Each leg of a toy robot has a rear strut that keeps the foot level while the leg swings 12° either way. It joins a 4 mm pin in the pelvis to a 3 mm pin in the ankle, 151 mm below; both pins run from side to side. The strut passes between side guides 11.5 mm apart at the hip, 12.3 mm at the knee and 11.3 mm at the ankle, and is seen from behind as a black bar. Screw bosses in the thigh and shin stand ahead of it, 3.4 mm from the line between the pins, and 3.0 mm at full swing. Standing, it carries a newton or two. A child who forces the toe up or down with 30 N puts 108 N of pull or push in it. Play at the pins shows as a nodding body, so keep it small. 200,000 a year.

Push decides the section, because the pins let the strut bow fore and aft. In black ABS, 11 mm wide and 5.4 mm deep, it buckles at π² × 2,200 × 135/151² = 129 N. That is only a fifth above the 108 N load, but the guides, the slim look and the screw bosses, which it clears by only 0.3 mm at full swing, leave little room for more.

A solid bar that thick would sink as it cools. I groove both sides, which leaves an I-beam of two 1.8 mm flanges on a 2 mm web, and costs only about 3% of the stiffness since the material lost lies near the middle. The 11 mm width runs between the guides with 0.15 mm a side at the ankle.

The eyes have 1.75 mm of wall at mid-width and 1.6 mm at their faces. Their holes are 0.1 mm over the pin at mid-width and open slightly outward, because the mould parts at half the width and its core pins need draft.

CAD program (CadQuery, mm):

```python
"""Leg link. An I-beam from the pelvis to the ankle block; with the leg it makes a parallelogram.

Y runs up from the floor, which is 64 below the ankle's pin; X runs from front to back, and Z across the width from its middle.
"""

import math
import cadquery as cq

WALL = 1.8
RUN = 0.1  # on diameter, between an eye and its greased pin
HIP_Z = 215
ANKLE_Z = 64
LINK_PIN = 4
LINK_W, LINK_T, LINK_EYE = 11, 5.4, 1.8  # the eye: its wall round a pin's plain size, before play and draft
ANKLE_PIN = 3


def tan(degrees):
    return math.tan(math.radians(degrees))


def post(y, high, d, draft):
    """A round boss or hole, d across at the middle of the width, that widens upward."""
    return cq.Workplane(obj=cq.Solid.makeCone(d / 2, d / 2 + high * tan(draft), high, cq.Vector(0, y, 0)))


eyes, groove = ((ANKLE_Z, ANKLE_PIN), (HIP_Z, LINK_PIN)), LINK_T / 2 - WALL

# Half of the width, from the middle up
half = (
    cq.Workplane("XY", origin=(0, (ANKLE_Z + HIP_Z) / 2, 0))
    .rect(LINK_T, HIP_Z - ANKLE_Z)
    .extrude(LINK_W / 2, taper=0.55)
)
for y, d in eyes:
    half = half.union(post(y, LINK_W / 2, d + 2 * LINK_EYE, -1))

# The groove leaves a web 1 thick on each side of the middle
y0, y1 = ANKLE_Z + 4, HIP_Z - 4.5
depth = LINK_W / 2 - 1
out = depth * tan(0.55)
pocket = (
    cq.Workplane("XY", origin=(0, (y0 + y1) / 2, LINK_W / 2))
    .rect(2 * (groove + out), y1 - y0 + 2 * out)
    .extrude(-depth, taper=0.55)
)
half = half.cut(pocket)

for y, d in eyes:
    half = half.cut(post(y, LINK_W, d + RUN, 0.55))

result = half.mirror("XY", union=True)
```
